Where a robot joint turns, a rubber band covers the gap, and its lip rubs against the end of the joint's housing. We need something for that lip to run on.

Heights are from the joint's parting plane. The housing's end face is at 5.0 mm, with an 80 mm bore and 86 mm outside. The band's body ends at 4.0 and mustn't be touched. Its lip, unloaded, reaches 4.6 at a radius of 42 to 42.7, and wants 0.3 to 0.5 mm of squeeze. Inside, the turning flange has a radius of 33.7, and screw heads begin at height 11.

The joint turns at up to 180 deg/s, indoors with dust and splashes, and nobody will grease it. The band keeps the piece from coming out once fitted. Two per arm, 5,000 a year.

A rubber lip running dry at 3.14 x 0.042 = 0.13 m/s needs a slippery face, and a painted or bare housing edge would wear it. PTFE does this without grease. It can't be injection moulded like other plastics, so the ring is turned from tube.

The section is an L. A flange 0.8 mm thick covers the housing's end face, so its running side lies at height 4.2. That squeezes the lip by 0.4 mm and stays 0.2 mm off the band's body. It reaches 85.8 mm across, just inside the housing's outline.

A sleeve 1.8 mm long enters the bore. It is 80.1 mm outside, 0.1 mm tight, enough to hold the ring until the band traps it. The 78.6 mm bore stays 5.6 mm clear of the turning flange, and the sleeve ends 4.2 mm below the screw heads.

The model, in CadQuery:

```python
"""Large wear ring."""

import cadquery as cq

PLASTIC_PRESS = 0.1
CLAMP_RING_W = 8
WEAR_T, WEAR_SLEEVE, RUNNING_GAP = 0.8, 1.8, 0.2

r = 43
gear_d = 80
mouth = CLAMP_RING_W / 2 + RUNNING_GAP + WEAR_T


def wear_ring(r, gear_d, mouth):
    """Pushed into the housing's mouth, and captive behind the flat ring, whose lip runs on it."""
    bore, sleeve, low = gear_d / 2 - 0.7, (gear_d + PLASTIC_PRESS) / 2, mouth - WEAR_T
    top, chamfer = mouth + WEAR_SLEEVE, 0.2
    return (
        cq.Workplane("XZ")
        .polyline([
            (bore, low),
            (r - 0.1, low),
            (r - 0.1, mouth),
            (sleeve, mouth),
            (sleeve, top - chamfer),
            (sleeve - chamfer, top),
            (bore, top),
        ])
        .close()
        .revolve(360, (0, 0, 0), (0, 1, 0))
    )


result = wear_ring(r, gear_d, mouth)
```
